- Slider in the rear top edge of an audio interface, choosing between two recording modes.
- Datum: a slide switch's stem axis at mid-travel, on the switch's rear face; y backward, z up, millimetres.
- Stem: 2x2, sticks out 2.5 in y, travels 1.5 each way in x.
- Switch top: z 2. Circuit board: z -2.
- Rear wall: inner face at y 2.7.
- Deck: z 6 to 8. A notch through deck and wall is 15.7 wide, starts at y 1.7 and reaches down to z 1.5.
- Order: the case top lies upside down with the cap already in its notch; the board and switch are then lowered onto it.
- The notch must stay covered at both ends of travel.
- A fingertip must find and move it.
- 30,000 a year.

Because the cap is in place before the switch arrives, it can't be pressed onto the stem. It gets a fork instead: a 2.1 mm slot, open towards the board, with a 45° mouth that finds the 2 mm stem as the board comes down. The mouth is 4 mm wide and catches a stem up to 1 mm off centre, but cap and stem can lie 3 mm apart, so both are pushed to the same end of travel first.

The fork is cut in a web 22 mm long that runs between switch and wall. With the slider at one end of its travel, the web still overlaps the notch's edge by about 1.5 mm, so the opening stays covered and the web always bears on the wall at both sides. A flange on top of the web stays 0.3 mm under the deck and keeps the cap from lifting out.

The visible part is a plate of 12.4 x 3 mm lying 0.2 mm below the deck's surface. A 3 mm nub stands 0.8 mm above the deck for the finger. It is moulded in ABS with a flat parting under the plate.

CAD program (FreeCAD, mm):

```python
"""Mode cap. A plate with a nub in the deck's rear edge, on a forked web inside the wall. Its origin is 1.5 behind the switch's rear face and 4.7 above the stem's axis; DECK, END_SEAM (the stem's axis), CONTROL_Z (the board) and MODE_Z (this origin) are heights above the table."""

import math
import FreeCAD as App
import Part
from FreeCAD import Vector

WALL = 2
DRAFT = 1
FLOAT = 0.3
DECK = 40.5
CEILING = DECK - WALL
END_SEAM = 32.5
STEM = 2
MODE_PLATE = 12.4
MODE_Z = 37.2
MODE_WEB = 22
CONTROL_Z = 30.5
FAR = 100  # reach of a cut that runs right out

X, Z = Vector(1, 0, 0), Vector(0, 0, 1)


def inset(height, angle):
    """How far a drafted side leans in over height."""
    return abs(height) * math.tan(math.radians(angle))


def bar(width, height, angle, length):
    """A bar along Y, centred on the origin, with drafted sides."""
    half = width / 2
    less = inset(height, angle)
    y = -length / 2
    outline = Part.makePolygon([
        Vector(-half, y, 0),
        Vector(half, y, 0),
        Vector(half - less, y, height),
        Vector(less - half, y, height),
        Vector(-half, y, 0),
    ])
    return Part.Face(outline).extrude(Vector(0, length, 0))


def notch(z, width, height, angle):
    """A drafted cutter across the web that rises from z, or hangs from it if height is negative."""
    return bar(width, height, angle, 2 * FAR).translated(Vector(0, 0, z))


def button(length, width, height):
    """A drafted slot shape along X with a rounded top edge."""
    radius = width / 2
    reach = length / 2 - radius
    end = Part.makeCone(radius, radius - inset(height, DRAFT), height, Vector(), Z, 180)
    right = end.rotated(Vector(), Z, -90).translated(Vector(reach, 0, 0))
    left = end.rotated(Vector(), Z, 90).translated(Vector(-reach, 0, 0))
    body = bar(width, height, DRAFT, 2 * reach).rotated(Vector(), Z, 90)
    body = body.multiFuse([right, left]).removeSplitter()
    rim = [e for e in body.Edges if all(abs(v.Z - height) < 1e-5 for v in e.Vertexes)]
    return body.makeFillet(0.9, rim)


def block(length, width, height):
    """A block that rises along Y from the XZ plane, drafted on all four sides."""
    x, z = length / 2, width / 2
    less = inset(height, DRAFT)
    return Part.makeWedge(-x, 0, -z, less - z, less - x, x, height, z, z - less, x - less)


top, foot, middle = DECK - 0.2 - MODE_Z, CONTROL_Z + 0.7 - MODE_Z, 1.7

plate, nub = (
    button(length, width, height).translated(Vector(0, middle, 0))
    for length, width, height in ((MODE_PLATE, 3, top), (3, 2.4, top + 1))
)

# flange under the deck
flange = block(MODE_WEB, 2.6, CEILING - FLOAT - MODE_Z)
flange = flange.rotated(Vector(), X, 90).translated(Vector(0, -0.3, 0))

# runs between the switch and the wall
web = block(MODE_WEB, 2.2, -foot)
web = web.rotated(Vector(), X, -90).translated(Vector(0, -0.1, 0))
long_edges = [
    e for e in web.Edges
    if all(abs(v.Z - foot) < 1e-5 for v in e.Vertexes)
    and abs(e.Vertexes[0].Y - e.Vertexes[-1].Y) < 1e-5
]
web = web.makeChamfer(0.5, long_edges)

result = plate.multiFuse([nub, flange, web])
result = result.cut(notch(END_SEAM + STEM / 2 - MODE_Z, STEM + 0.1, -3, -DRAFT))
result = result.cut(notch(foot, STEM + 2, 1.2, 45))  # the fork's lead-in
result = result.removeSplitter()
Part.show(result)
```
